Design the mount that raises an emergency stop button above the carrier's tail plate. The plate is 1.9 mm steel, rain runs over it, and the space below must stay dry.

The button fits a 22.3 mm panel hole and seals on the panel's face. Its head is 40 mm across and ends 39 mm above that face. Behind the panel it has a 29 mm ring nut and a contact block of 20 × 38 mm, which reaches 47 mm down and is fitted from below.

The top of the head must stand 55 to 65 mm above the plate, where a palm finds it. Keep within 70 mm across. The plate will be bored to suit you. A fist may strike with 500 N. Yearly need: 600.

The mount is a steel cup, upside down, that welds all round into the tail plate. The only opening is then the button's own sealed hole, well above any running water.

The contact block measures 43 mm across its corners, so the bore is 44 mm. The cup stands 22 mm above the plate, which puts the head's top at 61 mm. The roof is 1.9 mm thick, a normal panel for the ring nut to clamp, with a 22.3 mm hole.

The wall is 3 mm, for an outside of 50 mm. Below, a 48 mm pilot as deep as the plate is thick centres the cup in its hole, and a 1 mm shoulder sets the height for the weld.

Every surface is round about one axis, so the cup is turned from S235 bar: open end first, then parted off and turned round for the top.

The model, in build123d:

```python
"""Stop pedestal."""

from build123d import *

THIN = 1.9
BREAK = 0.3
PANEL_HOLE = 22.3
PEDESTAL_D, PEDESTAL_PILOT, PEDESTAL_BORE, PEDESTAL_H = 50, 48, 44, 22


def outline(corners, plane=Plane.XY):
    """A closed sketch through corners (x, y), or (x, y, radius) where one is rounded."""
    with BuildSketch(plane) as sketch:
        Polygon(*[c[:2] for c in corners], align=None)
        for x, y, radius in (c for c in corners if len(c) == 3):
            fillet(sketch.vertices().sort_by_distance((x, y))[0], radius)
    return sketch.sketch


def chamfered(steps):
    """Corners (radius, z), from steps (diameter, z) or (diameter, z, chamfer)."""
    points = [Vector(s[0] / 2, s[1]) for s in steps]
    corners = []
    for k, (step, point) in enumerate(zip(steps, points)):
        ends = [point + (points[j % len(points)] - point).normalized() * step[2] for j in (k - 1, k + 1)] if len(step) == 3 else [point]
        corners += [(p.X, p.Y) for p in ends]
    return corners


def half_section(steps):
    return outline(chamfered(steps), Plane.XZ)


def pedestal_section():
    """A cup, upside down, that is welded into the tail plate and keeps a stop button's contacts in the dry."""
    under = PEDESTAL_H - THIN
    return [(PEDESTAL_BORE, -THIN, BREAK), (PEDESTAL_PILOT, -THIN, BREAK), (PEDESTAL_PILOT, 0), (PEDESTAL_D, 0, BREAK), (PEDESTAL_D, PEDESTAL_H, 1),
            (PANEL_HOLE, PEDESTAL_H), (PANEL_HOLE, under, BREAK), (PEDESTAL_BORE, under)]


with BuildPart() as pedestal:
    revolve(half_section(pedestal_section()), Axis.Z)

result = pedestal.part
```
